This is the upper shell of a classroom robot: roof, cargo bay and front in one. Datum: middle of its lower edge, front at -y, left at +x.

Below, it stands in a rim 78.6 x 98.6 mm, 3 deep; 2.9 mm screws enter 9 mm at x ±34.5, y 0. A micro:bit (51.6 x 42 x 1.6, parts standing out 4.55 in front and 5.5 behind) slides in upright from above at y -30.7, down to z 0.1, into a socket 57 mm long that reaches z 7.6. A sensor board, 45 x 20 x 1.6, centre z 19.5, has two 16 mm cans 26 apart that stand 6 out of the front; a clip from below backs it, on 2.2 mm screws that enter 7.5 mm at (±31, -43). The sensor's lead, four 1 mm cores with a plug 9.9 mm wide, runs round the micro:bit's left edge and in under the cargo floor. A removable cargo floor lies at z 9.5, on a 2.2 mm screw that enters 5 mm at (0, 23). The lid, 59.2 x 48.5 x 2.5, turns on a 2 mm pin, 66 long, at y 30.5, z 34.5, and leans on the roof when open; an M2.5 x 4 set screw shuts the pin in. A 2 mm mast stands at (32.5, 39).

Hands press 50 N on the roof, 30 N on a can and 15 N on the lid. We need 200 a year.

So many guides and seats in one shell suit filament printing, here in PLA and upright on the lower edge. To avoid supports, every wall starts on that edge, and the walls lean in at 45 degrees near the top to carry the roof.

Outside it is 78 x 98 mm, which leaves 0.3 mm a side in the rim, and 37.5 mm high, or 42 with the mast's boss; the outer walls are 1.6 mm, with 1.1 left behind the flutes, and the bay's side walls 1.3. The roof slot, 59 x 13 mm, clears the micro:bit's parts by 0.65 mm in front and 0.7 behind. Below it a funnel narrows to grooves with 0.3 mm of play, so the board finds its socket.

The sensor sits against shoulders beside its two 16.5 mm holes, with grooves behind for the clip, which take the push on a can.

Behind the bay the roof is 6.5 mm thick, because the open lid leans there. The pin's hole is blind on the left and open on the right, so the pin slides in from one side. The set screw then plugs the 2.1 mm bore behind it, held by the thread that it forms. The right-hand bore and the mast's 2.05 mm socket are drilled to size.

The part in FreeCAD (millimetres):

```python
"""Body. Origin: middle of the lower edge. Every wall stands on that edge and the roof is vaulted, so it is printed without supports."""

from math import radians, tan
import FreeCAD as App
import Part
from FreeCAD import Vector

PUSH = 0.2
PLAY = 0.4
LEAD_IN = 0.5
MOUTH = 0.3
PILOT_22 = 1.8
PILOT_29 = 2.3
SHORT_PILOT, LONG_PILOT, PILOT_29_DEPTH = 6, 8.5, 10.5
POST_W = 5.5
COLUMN_X = 34.5
BODY_Z, ROOF_Z, BODY_W, BODY_L, BODY_R = 44, 81.5, 78, 98, 6
BODY_H = ROOF_Z - BODY_Z
BODY_WALL, ROOF, BAY_WALL = 1.6, 1, 1.3
FRONT_VAULT, SIDE_VAULT, REAR_VAULT = 69.5, 70.5, 66.5  # from these heights the walls lean in at 45 degrees and carry the roof
VAULT_TOP = 75  # behind the micro:bit, a short flat bridge closes the vault
EYE_D, EYE_PITCH, EYE_Z = 16.5, 26, 63.5
SLOT_L, SLOT_W, SLOT_R, SLOT_Y = 59, 13, 4, -30.2  # passes the micro:bit V2, 11.65 deep over buttons and battery socket
FUNNEL_TOP, FUNNEL_FOOT, CARD_PLAY, CARD_LAP, CARD_CHEEK = 78, 70, 0.3, 1.4, 1.3  # guides of the micro:bit's edges
CARD_LEG_X, CARD_LEG = 29.2, 1.6  # each guide stands on a leg beside the edge socket
BAY_W, BAY_FRONT = 60, -18.5
LEDGE, BAY_HEEL, BAY_KNEE = 1.7, 27.2, 70  # a ledge for the lid; the rear wall comes forward below the hinge bar
CARGO_Z = 53.5
CARGO_T = 1.5
CARGO_SCREW_Y = 23
WINDOW_L, WINDOW_H = 11, 6  # passes the sensor's plug into the bay
LEAD_SLIT = 1.8  # opens the way of the sensor's lead downward, so that its plug needn't pass there
FLUTE_W, FLUTE_PITCH, FLUTE_SHORT, FLUTE_LONG, FLUTE_Y, FLUTE_Z, FLUTE_DEPTH = 3.2, 4.7, 11, 14, 19, 65, 1
BOSS_L, BOSS_H = 8, 13  # for the body screws
HINGE_Y, HINGE_DROP, LID_OPEN = 30.5, 3, 96
HINGE_Z = ROOF_Z - HINGE_DROP
BAY_REAR = HINGE_Y + HINGE_DROP * tan(radians(LID_OPEN / 2))  # the open lid leans on this edge
LID_T = 2.5
PIN_D = 2
PIN_L = 66
PIN_BORE = 2.1
GRUB_L = 4
GRUB_X, GRUB_SEAT_D = -PIN_L / 2 - PUSH - GRUB_L, 3  # socket face of the set screw that plugs the bore behind the hinge pin, in a seat that is open to the outside
MAST_X = 32.5
MAST_Y = 39
MAST_BOSS_D = 6.5
MAST_BOSS_H = 4.5
MAST_SOCKET, MAST_BORE = 8, 2.05  # pushed in on a drop of glue
CARRIER_Z = 39
PCB_T = 1.6
CARRIER_TOP = CARRIER_Z + PCB_T
SOCKET_H = 11
SENSOR_X = 16
BIT_W = 51.6
BIT_Y = -30.7
CAN_H = 12
CAN_OUT = 6
SONAR_L, SONAR_H = 45, 20
SONAR_Y = -BODY_L / 2 - CAN_OUT + CAN_H  # front of its board
CLIP_FINGER = 2.6
CLIP_LAP = 3.25
CLIP_LIP = 2
CLIP_SCREW_X, CLIP_SCREW_Y = 31, -43
SONAR_PLUG_DROP = 4
SIDES = (1, -1)
FRONT = Vector(0, -1, 0)
DOWN = Vector(0, 0, -1)
UP = Vector(0, 0, 1)
LEFT = Vector(1, 0, 0)
RIGHT = Vector(-1, 0, 0)


def block(length, width, height, x=0, y=0, z=0):
    """A box that stands centred on the point x, y, z."""
    return Part.makeBox(length, width, height, Vector(x - length / 2, y - width / 2, z))


def rounded_block(length, width, height, radius, y=0):
    """A block with rounded upright edges."""
    plain = block(length, width, height, 0, y)
    return plain.makeFillet(radius, [e for e in plain.Edges if e.BoundBox.ZLength > height / 2])


def prism(points, path):
    """A closed outline, extruded along path."""
    return Part.Face(Part.makePolygon(points + points[:1])).extrude(path)


def prism_x(points, start, end):
    """An outline of (y, z) points, extruded from x = start to x = end."""
    return prism([Vector(start, y, z) for y, z in points], Vector(end - start, 0, 0))


def prism_y(points, start, end):
    """An outline of (x, z) points, extruded from y = start to y = end."""
    return prism([Vector(x, start, z) for x, z in points], Vector(0, end - start, 0))


def slot(a, b, width, path):
    """A round-ended slot between the centres a and b, extruded along path."""
    end = (b - a).normalize() * (width / 2)
    side = path.cross(b - a).normalize() * (width / 2)
    outline = [
        Part.LineSegment(a - side, b - side),
        Part.Arc(b - side, b + end, b + side),
        Part.LineSegment(b + side, a + side),
        Part.Arc(a + side, a - end, a - side),
    ]
    return Part.Face(Part.Wire([c.toShape() for c in outline])).extrude(path)


def mirrored(shape):
    return shape.mirror(Vector(0, 0, 0), Vector(1, 0, 0))


def led_in_hole(d, depth, origin, direction):
    """The room of a hole with a chamfered mouth, from origin along direction."""
    hole = Part.makeCylinder(d / 2, depth, origin, direction)
    return hole.fuse(Part.makeCone(d / 2 + MOUTH, d / 2, MOUTH, origin, direction))


def three_bars(side, width, pitch, short, long):
    """The room of the three upright round-ended flutes in each side."""
    bars = []
    for shift, length in ((-pitch, short), (0, long), (pitch, short)):
        middle = Vector(side * BODY_W / 2, FLUTE_Y + shift, FLUTE_Z - BODY_Z)
        reach = Vector(0, 0, (length - width) / 2)
        bars.append(slot(middle - reach, middle + reach, width, Vector(-side * FLUTE_DEPTH, 0, 0)))
    return bars


def card_guide():
    """The block in the body's left side whose groove takes an edge of the micro:bit. It stands on a leg beside the edge socket, with a way for the sensor's lead"""
    wall, leg, tip = BODY_W / 2 - BODY_WALL, CARD_LEG_X, BIT_W / 2 - CARD_LAP
    socket_top, gable = CARRIER_TOP + SOCKET_H + LEAD_IN - BODY_Z, (wall - leg - CARD_LEG) / 2
    web, way_top, crown = PCB_T / 2 + CARD_PLAY + CARD_CHEEK, EYE_Z - 1 - BODY_Z, VAULT_TOP - BODY_Z
    front, flare, rear = SONAR_Y + PCB_T + CLIP_FINGER + CLIP_LIP, SLOT_Y + SLOT_W / 2 + 3, BAY_FRONT + LEDGE
    guide = prism_y([(leg, 0), (leg + CARD_LEG, 0), (leg + CARD_LEG, way_top), (wall - gable, way_top + gable), (wall, way_top), (wall, BODY_H), (tip, BODY_H),
                     (tip, socket_top + leg - tip), (leg, socket_top)], 0, -BODY_L / 2)
    return guide.common(prism_x([(front, 0), (BIT_Y + web, 0), (BIT_Y + web, crown - flare + BIT_Y + web), (flare, crown), (rear, crown), (rear, BODY_H), (front, BODY_H),
                                 (front, way_top), (BIT_Y - web, way_top), (BIT_Y - web, socket_top), (front, socket_top)], 0, wall))


def card_way():
    """The room of the micro:bit in the body: the slot in the roof, a funnel below it, and the grooves down to the edge socket."""
    groove = BIT_W + 2 * CARD_PLAY, PCB_T + 2 * CARD_PLAY
    sections = []
    for length, width, y, z in ((*groove, BIT_Y, FUNNEL_FOOT - BODY_Z), (SLOT_L + PUSH, SLOT_W + PUSH, SLOT_Y, FUNNEL_TOP - BODY_Z)):
        corners = [Vector(i * length / 2, y + j * width / 2, z) for i, j in ((-1, -1), (1, -1), (1, 1), (-1, 1))]
        sections.append(Part.makePolygon(corners + corners[:1]))
    way = Part.makeLoft(sections, True)
    way = way.fuse(block(SLOT_L + PUSH, SLOT_W + PUSH, ROOF_Z - FUNNEL_TOP, 0, SLOT_Y, FUNNEL_TOP - BODY_Z))
    way = way.common(rounded_block(SLOT_L, SLOT_W, BODY_H, SLOT_R, SLOT_Y))
    return way.fuse(block(*groove, FUNNEL_FOOT - BODY_Z, 0, BIT_Y))


ceiling, eye, hinge = BODY_H - ROOF, EYE_Z - BODY_Z, HINGE_Z - BODY_Z
inner_x, inner_y = BODY_W / 2 - BODY_WALL, BODY_L / 2 - BODY_WALL
toe, knee, ledge, cargo = BAY_FRONT + LEDGE, BAY_KNEE - BODY_Z, BODY_H - LID_T, CARGO_Z - BODY_Z

room = rounded_block(2 * inner_x, 2 * inner_y, ceiling, BODY_R - BODY_WALL)
# The vault, whose haunches take the hinge pin and the mast
at_side, at_front, at_rear, crown = [z - BODY_Z for z in (SIDE_VAULT, FRONT_VAULT, REAR_VAULT, VAULT_TOP)]
bulkhead = toe - BODY_WALL
haunch = inner_x - ceiling + at_side
room = room.common(prism_y([(-inner_x, 0), (inner_x, 0), (inner_x, at_side), (haunch, ceiling), (-haunch, ceiling), (-inner_x, at_side)], -BODY_L / 2, BODY_L / 2))
room = room.common(prism_x([(-inner_y, 0), (inner_y, 0), (inner_y, at_rear), (inner_y - crown + at_rear, crown), (bulkhead, crown), (bulkhead - ceiling + crown, ceiling),
                            (ceiling - at_front - inner_y, ceiling), (-inner_y, at_front)], -BODY_W / 2, BODY_W / 2))
# What stands in the room: the bay's walls, screw bosses, the micro:bit's guides and the pads behind the flutes
bay_x = BAY_W / 2 + BAY_WALL
room = room.cut(prism_x([(bulkhead, 0), (BAY_HEEL + BODY_WALL, 0), (BAY_HEEL + BODY_WALL, cargo + CARGO_T), (BAY_REAR + BODY_WALL, knee), (BAY_REAR + BODY_WALL, crown), (bulkhead, crown)],
                        -bay_x, bay_x))
room = room.cut(block(BODY_W, BOSS_L, BOSS_H))
guide = card_guide()
room = room.cut(guide).cut(mirrored(guide))
for k in SIDES:
    room = room.cut(block(FLUTE_DEPTH, 4 * FLUTE_PITCH, BODY_H, k * inner_x, FLUTE_Y))
# Two blocks with a shoulder for the sensor's board and a groove for a finger of its clip
shoulder, edge, groove = SONAR_L / 2 - CLIP_LAP, SONAR_L / 2 + PLAY, SONAR_L / 2 + CLIP_LAP + PLAY
front, rear = SONAR_Y + PCB_T - PUSH, SONAR_Y + PCB_T + CLIP_FINGER + PUSH
back = CARD_LEG_X + CARD_LEG
holder = prism([Vector(x, y, 0) for x, y in (
    (shoulder, -inner_y), (back, -inner_y), (back, rear + CLIP_LIP), (edge, rear + CLIP_LIP), (edge, rear), (groove, rear),
    (groove, front), (edge, front), (edge, SONAR_Y), (shoulder, SONAR_Y))], Vector(0, 0, BODY_H))
room = room.cut(holder).cut(mirrored(holder))
for k in SIDES:
    room = room.cut(block(groove - edge, rear - front, BODY_H, k * (edge + groove) / 2, (front + rear) / 2, eye + SONAR_H / 2 + LEAD_IN))
for k in SIDES:  # beside each block, a boss for the clip's screw and the vault's crown
    x, y = k * (groove + inner_x) / 2, (rear + CLIP_LIP - inner_y) / 2
    room = room.cut(block(inner_x - groove, rear + CLIP_LIP + inner_y, LONG_PILOT + 1, x, y))
    room = room.cut(block(inner_x - groove, rear + CLIP_LIP + inner_y, BODY_H, x, y, crown))
for k in SIDES:
    room = room.fuse(Part.makeCylinder(EYE_D / 2 + PLAY, inner_y + SONAR_Y, Vector(k * EYE_PITCH / 2, SONAR_Y, eye), FRONT))
room = room.removeSplitter()

body = block(BODY_W, BODY_L, BODY_H)
body = body.makeFillet(BODY_R, [e for e in body.Edges if e.CenterOfMass.z > 1])
body = body.cut(room)
body = body.cut(prism_x([(toe + LEDGE, 0), (BAY_HEEL - LEDGE, 0), (BAY_HEEL - LEDGE, cargo), (BAY_HEEL, cargo), (BAY_HEEL, cargo + CARGO_T), (BAY_REAR, knee), (BAY_REAR, BODY_H),
                         (BAY_FRONT, BODY_H), (BAY_FRONT, ledge), (toe, ledge), (toe, cargo), (toe + LEDGE, cargo)], -BAY_W / 2, BAY_W / 2))

# Under the cargo floor: the post of its screw, and the window of the sensor's lead
body = body.fuse(slot(Vector(0, CARGO_SCREW_Y, 0), Vector(0, BAY_HEEL - LEDGE, 0), POST_W, Vector(0, 0, cargo)))
body = body.cut(block(WINDOW_L, 2 * LEDGE, WINDOW_H, SENSOR_X, toe, cargo - WINDOW_H))

# A slit in the left guide's leg, through which the sensor's lead is laid in from below
body = body.cut(block(CARD_LEG, LEAD_SLIT, eye - SONAR_PLUG_DROP, CARD_LEG_X + CARD_LEG / 2, rear + CLIP_LIP + LEAD_SLIT / 2))

# Slot of the micro:bit, eyes, and three flutes in each side
body = body.cut(card_way())
for k in SIDES:
    body = body.cut(led_in_hole(EYE_D, BODY_WALL, Vector(k * EYE_PITCH / 2, -inner_y, eye), FRONT))
for side in SIDES:
    for bar in three_bars(side, FLUTE_W, FLUTE_PITCH, FLUTE_SHORT, FLUTE_LONG):
        body = body.cut(bar)

# Mast boss
mast_top = Vector(MAST_X, MAST_Y, BODY_H + MAST_BOSS_H)
body = body.fuse(Part.makeCylinder(MAST_BOSS_D / 2, MAST_SOCKET, mast_top, DOWN))
body = body.cut(led_in_hole(MAST_BORE, MAST_SOCKET, mast_top, DOWN))

# Hinge pin: a blind hole on the left, and on the right a bore through the wall with the set screw's seat at its mouth
pin_mouth = Vector(BAY_W / 2, HINGE_Y, hinge)
body = body.cut(Part.makeCylinder(PIN_BORE / 2, BODY_W, pin_mouth, RIGHT))
body = body.cut(led_in_hole(PIN_D + PLAY, (PIN_L - BAY_W) / 2 + PUSH, pin_mouth, LEFT))
body = body.cut(Part.makeCylinder(GRUB_SEAT_D / 2, BODY_R, Vector(GRUB_X, HINGE_Y, hinge), RIGHT))

# Pilot holes
for k in SIDES:
    body = body.cut(led_in_hole(PILOT_29, PILOT_29_DEPTH, Vector(k * COLUMN_X, 0, 0), UP))
    body = body.cut(led_in_hole(PILOT_22, LONG_PILOT, Vector(k * CLIP_SCREW_X, CLIP_SCREW_Y, 0), UP))
body = body.cut(led_in_hole(PILOT_22, SHORT_PILOT, Vector(0, CARGO_SCREW_Y, cargo), DOWN))

result = body.removeSplitter()
Part.show(result)
```
